One person works this water-main valve by hand, with at most 400 N at the rim. The gearbox shaft needs 47.5 N m at full pressure, over twelve turns.

Measure from the shaft's shoulder, outward:

- Shaft: horizontal, 20 mm across and 27.5 mm long, with a 6 × 6 × 20 mm key sunk 3.5 mm and an M8 thread in its end.
- End screw: with its 28 mm washer and a spring washer, it stands about 10 mm beyond the hub.
- Gearbox: its nearest face lies 44 mm behind the shoulder.
- Chamber: the roof limits the wheel to 446 mm across.

The wheel is used outdoors with wet or gloved hands, from −10 to 80 °C, and may be knocked in handling. Spares will be ordered for decades. Yearly need: 600.

At 400 N the hand needs a radius of at least 47.5 / 400 = 0.119 m. The rim's centreline is set at 134 mm, which brings the force down to 355 N; the wheel is then 284 mm across. Rim, spokes and hub are one sand casting in ductile iron, epoxy-coated, with the hub bored and broached.

- **Rim:** round, 16 mm thick, without edges for the hand.
- **Dish:** the rim lies 44.5 mm outward of the shoulder. That leaves 80 mm to the gearbox for knuckles, and the end screw sits behind the rim's outer plane, out of the way of knocks.
- **Spokes:** three ovals, 26 × 12 mm at the root and 19 × 10.5 mm at the rim, with the wide side along the push. One spoke alone under 355 N would bend with 355 × 110 / 770 = 51 MPa at the hub.
- **Hub:** 48 mm across and 28 mm long, 0.5 mm longer than the shaft's seat, so the end screw clamps it against the shoulder.

The part in build123d (millimetres):

```python
"""Handwheel."""

from build123d import *

CAST_FILLET = 3
HUB_D = 48
HUB_L = 28
HANDWHEEL_D, RIM_D, DISH = 284, 16, 44.5
SPOKES = 3
SPOKE_START = (17, -14)
SPOKE_ROOT = (26, 12)
SPOKE_TIP = (19, 10.5)
HUB_BORE, HUB_KEY, HUB_KEY_DEPTHS = 20, (6, 6, 20), (3.5, 2.8)  # DIN 6885
HUB_CHAMFER = 0.5


def outline(points, plane=Plane.XZ):
    """A closed sketch through (u, v) corners; a third number rounds that corner."""
    with BuildSketch() as sketch:
        with BuildLine():
            Polyline(*[p[:2] for p in points], close=True)
        make_face()
        for u, v, radius in (p for p in points if len(p) == 3):
            fillet(sketch.vertices().sort_by_distance((u, v, 0))[0], radius)
    return plane * sketch.sketch


def rims(part, diameter):
    """The round edges of that diameter."""
    return part.edges().filter_by(GeomType.CIRCLE).filter_by(lambda edge: abs(2 * edge.radius - diameter) < 0.001)


def handwheel_casting():
    """z = 0 on the hub's face at the shaft's shoulder; the rim is dished toward -z."""
    rim = (HANDWHEEL_D - RIM_D) / 2
    with BuildPart() as spoke:
        for (x, z), (width, depth) in ((SPOKE_START, SPOKE_ROOT), ((rim, -DISH), SPOKE_TIP)):
            with BuildSketch(Plane((x, 0, z), (0, 1, 0), (1, 0, 0))):
                Ellipse(width / 2, depth / 2)
        loft()
    with BuildPart() as wheel:
        revolve(outline([(0, 0), (HUB_D / 2 - 0.5, 0, 2), (HUB_D / 2 + 0.5, -HUB_L, 2), (0, -HUB_L)], Plane.XZ.rotated((0, 0, 180))), Axis.Z)
        with Locations((0, 0, -DISH)):
            Torus(rim, RIM_D / 2, rotation=(0, 0, 180))
        with PolarLocations(0, SPOKES):
            add(spoke.part)
        fillet(wheel.edges(Select.NEW), CAST_FILLET)
    return wheel.part


with BuildPart() as wheel:
    add(handwheel_casting())
    Hole(HUB_BORE / 2)
    chamfer(rims(wheel, HUB_BORE), HUB_CHAMFER)
    with BuildSketch():
        Rectangle(HUB_BORE / 2 + HUB_KEY_DEPTHS[1], HUB_KEY[0], align=(Align.MIN, Align.CENTER))
    extrude(amount=-HUB_L, mode=Mode.SUBTRACT)

result = wheel.part
```
